- Centres a robot's thin forearm shell on the tube that runs through it, just behind a recess for a tray.
- Datum: the axis of the tube, 31.75 mm in diameter. The rib is slid along it from the front.
- Shell: two formed ABS halves, joined on the vertical plane through the axis. Inside, the rounded section reaches 49 mm to each side, 55 up and 35 down.
- The wall is 3 mm nominal but may be 1.3 thinner; only its outside is accurate. A jig holds tube and shells while adhesive paste sets, which fills 0.1 to 3 mm.
- Along the tube there is room from 110 to 135 mm ahead of the shoulder.
- Load: up to 80 N, if the shell picks up one side's tray load.
- 240 a year, for left and right arms.

Because the jig sets the position, this rib needn't fit the shell exactly; it has to leave a gap that the paste can bridge. I cut it from 8 mm ABS sheet, the shell's own material, so one adhesive suits both.

The outline follows the inside of the shell 0.22 mm short of the nominal wall. If the wall comes out 1.3 mm thin, the gap grows to about 1.5 mm, still within the paste's range. Four flats cut the outline back to 90 x 82 mm and stand about 4 mm off the wall, where its thickness varies most. That leaves four curved lands to bond.

The 32 mm hole slides over the tube with 0.25 mm of play. It lies low, as the tube does, with 15 mm of sheet left beneath it. The section is equally wide on both sides, so one shape serves both arms. It is routed, not laser-cut: a laser melts and chars ABS this thick, and the fumes are toxic, with hydrogen cyanide among them.

The model, in build123d:

```python
"""Fore rib. Its origin is midway across the arm's section, at the height where that is widest, 14 above the tube's axis; x runs across the arm, y up and z along the tube."""

import math
from build123d import *

ARM_WALL = 3
DRAFT = 0.035  # the slope of shoulders, flanks and arms away from the parting
SEAM = 0.09  # each half shell stops so far short of its parting, for glue or for play
RIB_T = 8
CUFF_Y = -318
ARM_ROWS = [(0, 1142, 0, 0.5, 0.5, 1, 1, 2), (0, 1138, 0, 28, 14, 18, 18, 2), (0, 1126, 0, 41, 28, 32, 32, 2), (0, 1102, 0, 46, 43, 43, 43, 2), (0, 1060, 0, 47, 48, 47, 47, 2),
            (0, 1000, 0, 47, 46, 46, 46, 2), (0, 925, 0, 46, 41, 43, 43, 2), (-2, 872, 4, 50, 44, 46, 46, 2), (-8, 834, 18, 54, 48, 52, 50, 2),
            (-28, 806, 40, 54, 50, 57, 54, 2.2), (-66, 797, 64, 53, 51, 49, 56, 2.5), (-122, 796, 90, 52, 52, 44, 52, 3), (-200, 797, 90, 52, 55, 43, 52, 3.2),
            (CUFF_Y, 798, 90, 51, 59, 42, 54, 3.2)]
FORE_RIB_ROW = ARM_ROWS[11]
RIB_FLAT = 7
RIB_BOND = 0.22
TUBE_HOLE = 32
CORE_Z = 782


def half_oval(count, fullness):
    """Points across half a unit oval, from 1 to -1. Its fullness at each angle is 2 for a circle, 4 for nearly a square."""
    ways = [(math.cos(math.pi * k / count), math.sin(math.pi * k / count)) for k in range(count + 1)]
    return [(c * r, s * r) for c, s in ways for r in [(abs(c) ** fullness(c) + abs(s) ** fullness(c)) ** (-1 / fullness(c))]]


def arm_oval(row, side, depth=0):
    """Half a section of the arm, so far under its skin: outward and forward of its centre."""
    inward, outward, front, back, n = row[3:]
    reach = (outward if side > 0 else inward) - depth
    return [(side * (SEAM + v * reach), u * ((front if u > 0 else back) - depth - DRAFT * v * (1 - v) * reach)) for u, v in half_oval(16, lambda c: n if c > 0 else 2)]


def arm_section(row, depth):
    """A whole section of the arm as a sketch."""
    with BuildSketch() as section:
        with BuildLine():
            Spline(*arm_oval(row, 1, depth), *arm_oval(row, -1, depth)[-2:0:-1], periodic=True)
        make_face()
    return section.sketch


def pierce(d, places):
    """Round holes in the sketch that is being drawn."""
    with Locations(*places):
        Circle(d / 2, mode=Mode.SUBTRACT)


def rib_outline(row):
    """Four lands are bedded on the shell, while a jig holds the core and both halves. Four flats clear the wall where it is thickest and thinnest."""
    inward, outward, front, back = row[3:7]
    with BuildSketch() as outline:
        add(arm_section(row, ARM_WALL + RIB_BOND))
        with Locations(((outward - inward) / 2, (front - back) / 2)):
            Rectangle(inward + outward - 2 * RIB_FLAT, front + back - 2 * RIB_FLAT, mode=Mode.INTERSECT)
    return outline.sketch


with BuildPart() as rib:
    with BuildSketch():
        add(rib_outline(FORE_RIB_ROW))
        pierce(TUBE_HOLE, [(0, CORE_Z - FORE_RIB_ROW[1])])
    extrude(amount=RIB_T / 2, both=True)

result = rib.part
```
